- Backs the hinges of a robot's roof lid, where they are screwed to a fixed cowl of 3 mm ABS that is too soft for them.
- Datum: the hinge line and the machine's centre. All sizes are in mm, behind the line and to each side.
- Hinges: four M4 screws, 18 behind, at 106 and 130 on each side.
- Below are four posts with M5 threads: 30 behind at 40 on each side, and 235 behind at 76 on each side.
- A lidar mast needs a clear opening, 130 across, centred 145 behind.
- The cowl's flat underside extends 154 to each side and 260 behind. Its rear corners are rounded to about 75.
- Somebody may push the open lid with 50 N, 350 from the hinges.
- Damp air. 200 a year.

A push on the open lid puts 50 × 0.35 = 17.5 Nm into the hinges. ABS would creep under their nuts, so a metal plate takes the nuts and leads the moment to the posts. Their rows are 205 mm apart, so each row sees only about 85 N.

The plate is 3 mm aluminium 5052-H32, laser-cut flat and bonded under the cowl. At the hinge screws it is 292 mm wide. If the whole width shares the moment, it bends at about 43 MPa. But the moment comes in through two hinge leaves, each 40 mm wide. If only these 80 mm carry it, the plate sees 17,500 / (80 × 3² / 6) = 146 MPa just behind the leaves. H32 yields at about 190 MPa, so it holds even then; soft 5052, at about 90 MPa, might not. Beside the 130 mm opening two strips of 81 mm remain, and they see about 32 MPa.

It reaches 248 mm behind the hinge line, past the rear posts. The rear corners are cut at a slant, because square ones would foul the cowl's rounded corners. Holes of 4.5 and 5.5 mm clear the hinge and post screws.

CAD program (OpenSCAD, mm):

```openscad
/*
Cowl plate. It takes the hinges' nuts, and leads their moment into the four posts.

The hinge line is at y = 610, and y grows behind it; x = 0 is the machine's centre. The plate's top, bonded to the cowl, is at z = 403.
*/

$fn = 96;

SIDES = [1, -1];
CLEAR_4 = 4.5;
CLEAR_5 = 5.5;
WALL = 3;
SEAM = 3;
CROWN_H = 406;
LID_END = 610;
HINGE_X = 118;
HINGE_HOLES = [24, 18];
BACKING_X = 146;  // plates under the hinges, in the crowns of lid and cowl
BACKING_T = 3;
TURRET_Y = 755;
POST_PASS = 130;

BACKING_H = CROWN_H - WALL - BACKING_T;
COWL_BOLTS = [for (p = [[40, 640], [76, 845]], s = SIDES) [s * p.x, p.y]];
HINGE_BOLTS = [for (s = SIDES, t = SIDES)
    [s * HINGE_X + t * HINGE_HOLES.x / 2, LID_END + HINGE_HOLES.y]];

function unit(v) = v / norm(v);

// The arc that rounds corner p, between its neighbours a and b.
function arc(a, p, b, r, steps = 24) =
    let (
        u = unit(a - p),
        v = unit(b - p),
        half = acos(u * v) / 2,
        centre = p + unit(u + v) * r / sin(half),
        start = p + u * r / tan(half) - centre,
        from = atan2(start.y, start.x),
        sweep = 180 - 2 * half
    )
    [for (i = [0:steps]) centre + r * [cos(from + sweep * i / steps), sin(from + sweep * i / steps)]];

// The corners of the +x half, and their mirror image.
function both(points) = concat(
    points,
    [for (i = [len(points) - 1:-1:0]) [-points[i].x, points[i].y, points[i].z]]
);

// A convex face from counterclockwise corners [x, y, radius].
module outline(points) {
    n = len(points);
    xy = [for (p = points) [p.x, p.y]];
    polygon([for (k = [0:n - 1])
        each arc(xy[(k + n - 1) % n], xy[k], xy[(k + 1) % n], points[k].z)]);
}

module holes(places, d) {
    for (p = places)
        translate(p) circle(d = d);
}

translate([0, 0, BACKING_H])
    linear_extrude(BACKING_T)
        difference() {
            outline(both([
                [BACKING_X, LID_END + SEAM, 5],
                [BACKING_X, TURRET_Y + 35, 30],
                [88, TURRET_Y + 103, 15]
            ]));
            translate([0, TURRET_Y]) circle(d = POST_PASS, $fn = 192);
            holes(COWL_BOLTS, CLEAR_5);
            holes(HINGE_BOLTS, CLEAR_4);
        }
```
